- Job: carries both drive motors and the camera mast at the back of a small indoor race car. 20 a year.
- Datum: middle of the rear axle line; x left, y rearward, z up. All in mm.
- Motors: base faces, 36 across, at x = ±40. Each has M3 threads at y = ±9.5 and at z = ±8. An 8 mm magnet cup turns on the axis and reaches inward.
- Support: three M3 standoffs from the floor plate end at z = 23, at (0, 30) and (±30, 30). The floor plate's top is at z = -19.
- Mast foot: stands on top, centred at y = -21, with four M3 threads on a 24 circle at 45 degrees.
- Electronics tray: a printed piece that comes up from below between the motors. Its M3 threads face outward at y = -40 and 30, z = 1.5. It stands on the floor plate, screwed down at (0, -39) and (0, 20), and is all that holds this part's front end.
- Two supply cables pass down at (±21, -37) through grommets for 8 mm holes.
- Another plate ends at y = -46.
- Load: knocks of 60 N upward on a tyre, 29.5 outside the motor face.

Two upright faces 80 mm apart and a flat top suggest one folded channel. Separate side brackets would need joints just where the motors pull. At 20 a year, laser cutting and two bends need no tooling.

I take 1.5 mm 5052, which bends to a 1.5 mm inside radius. A knock puts 60 x 29.5 = 1770 N mm into the wall. Over a strip as wide as the motor base, 36 x 1.5² / 6 = 13.5 mm³, that is 131 MPa, under the yield of about 195. The tray ties the walls below and helps.

The shaft hole is 9.6 mm, which leaves 0.8 round the magnet cup. Motor holes are 3.3. The tray's holes are 3.8, because printed threads sit less exactly. The walls end 0.3 mm above the floor plate, so that they don't bear on it: the standoffs set the height at the back, and the tray at the front. The 3.8 holes leave 0.4 round the tray's screws, enough for the front to sink onto the plate, so these screws are tightened last, with 0.3 mm shims under the front ends of the walls, which then come out. The front edge is at y = -45.5, clear of the next plate. The top also has slots, and each wall two windows.

The part in build123d (millimetres):

```python
"""Rear deck. Its origin is on the underside of the top, over the axle."""

import math
from build123d import *

TYRE_D = 65
AXLE_Z = TYRE_D / 2
SHEET = 1.5
GROUND_CLEARANCE = 12
REAR_GAP = 42
LOWER_TOP = GROUND_CLEARANCE + SHEET
REAR_Z = LOWER_TOP + REAR_GAP
REAR_X, REAR_FRONT, TAIL_Y, BEND_R = 40, -45.5, 37, 1.5
SLOT_W = 3
M3_CLEAR = 3.3
M3_LOOSE = 3.8  # where a screw goes into a printed piece
REAR_SLOTS = [((6.5, -2), (6.5, 14)), ((19.5, -22), (19.5, 14)), ((-18.5, 21), (18.5, 21))]
GROMMET_AT = (21, -37)
GROMMET_HOLE = 8
WINDOW_Y, WINDOW_H, WINDOW_PITCH, SIDE_SCREW_Z = (-34.5, -17), 7, 16, 34
WALL_FOOT = LOWER_TOP + 0.3


def both(points):
    """The points of the left side and their twins on the right."""
    return [(s * p[0], *p[1:]) for p in points for s in ((1, -1) if p[0] else (1,))]


TAIL_POSTS = both([(0, 30), (30, 30)])
SIDE_SCREW_Y = (-40, 30)
MOTOR_HOLES = [(9.5, 0), (-9.5, 0), (0, 8), (0, -8)]  # 16 x 19 motor cross
SHAFT_HOLE_D = 9.6
MAST_Y = -21
FOOT_PCD = 24
FOOT_HOLES = [(FOOT_PCD / 2 * math.cos(a), FOOT_PCD / 2 * math.sin(a)) for a in map(math.radians, range(45, 360, 90))]
CUT = Mode.SUBTRACT
LEFT = (1, 0, 0)
BACK = (0, 1, 0)


def outline(corners, plane=Plane.XY):
    """A sketch through corners (x, y) or (x, y, radius)."""
    if sum(a[0] * b[1] - a[1] * b[0] for a, b in zip(corners, corners[1:] + corners[:1])) < 0:
        corners = corners[::-1]
    with BuildSketch() as sketch:
        Polygon(*[c[:2] for c in corners], align=None)
        for x, y, *radius in corners:
            if radius and radius[0]:
                fillet(sketch.vertices().sort_by_distance((x, y, 0))[0], radius[0])
    return plane * sketch.sketch


def symmetric(half):
    """All corners of an outline from those of its +x half."""
    return half + [(-c[0], *c[1:]) for c in reversed(half) if c[0]]


def slots(lines):
    """A sketch of the slots of one side and their twins."""
    twins = [((-a[0], a[1]), (-b[0], b[1])) for a, b in lines if a[0] + b[0]]
    with BuildSketch() as sketch:
        for a, b in lines + twins:
            SlotCenterPoint(((a[0] + b[0]) / 2, (a[1] + b[1]) / 2), b, SLOT_W)
    return sketch.sketch


def rear_deck_top():
    """The flat top between the bends."""
    x = REAR_X - SHEET - BEND_R
    with BuildSketch() as top:
        add(outline(symmetric([(x, REAR_FRONT), (x, TAIL_Y)])))
        add(slots(REAR_SLOTS), mode=CUT)
        with Locations(*TAIL_POSTS, *[(x, MAST_Y + y) for x, y in FOOT_HOLES]):
            Circle(M3_CLEAR / 2, mode=CUT)
        with Locations(*both([GROMMET_AT])):
            Circle(GROMMET_HOLE / 2, mode=CUT)
    return top.sketch


def rear_deck_wall():
    """A side wall below its bend, as (y, height over the floor)."""
    top = REAR_Z - BEND_R
    with BuildSketch() as wall:
        add(outline([(REAR_FRONT, WALL_FOOT, 1.5), (TAIL_Y, WALL_FOOT, 1.5), (TAIL_Y, top), (REAR_FRONT, top)]))
        with Locations((sum(WINDOW_Y) / 2, SIDE_SCREW_Z)), GridLocations(0, WINDOW_PITCH, 1, 2):
            RectangleRounded(WINDOW_Y[1] - WINDOW_Y[0], WINDOW_H, 1, mode=CUT)
        with Locations((0, AXLE_Z)):
            Circle(SHAFT_HOLE_D / 2, mode=CUT)
        with Locations(*[(y, AXLE_Z + z) for y, z in MOTOR_HOLES]):
            Circle(M3_CLEAR / 2, mode=CUT)
        with Locations(*[(y, SIDE_SCREW_Z) for y in SIDE_SCREW_Y]):
            Circle(M3_LOOSE / 2, mode=CUT)
    return wall.sketch


with BuildPart() as part:
    extrude(rear_deck_top(), SHEET)
    for x in (REAR_X - SHEET, -REAR_X):
        extrude(Plane((x, 0, -REAR_Z), x_dir=BACK, z_dir=LEFT) * rear_deck_wall(), SHEET, dir=LEFT)
    with BuildSketch(Plane.XZ.offset(-TAIL_Y)):
        for side, quarter in ((1, Align.MIN), (-1, Align.MAX)):
            with Locations((side * (REAR_X - SHEET - BEND_R), -BEND_R)):
                ring = Circle(BEND_R + SHEET, mode=Mode.PRIVATE) - Circle(BEND_R, mode=Mode.PRIVATE)
                corner = Rectangle(10, 10, align=(quarter, Align.MIN), mode=Mode.PRIVATE)
            add(ring & corner)
    extrude(amount=TAIL_Y - REAR_FRONT)

result = part.part
```
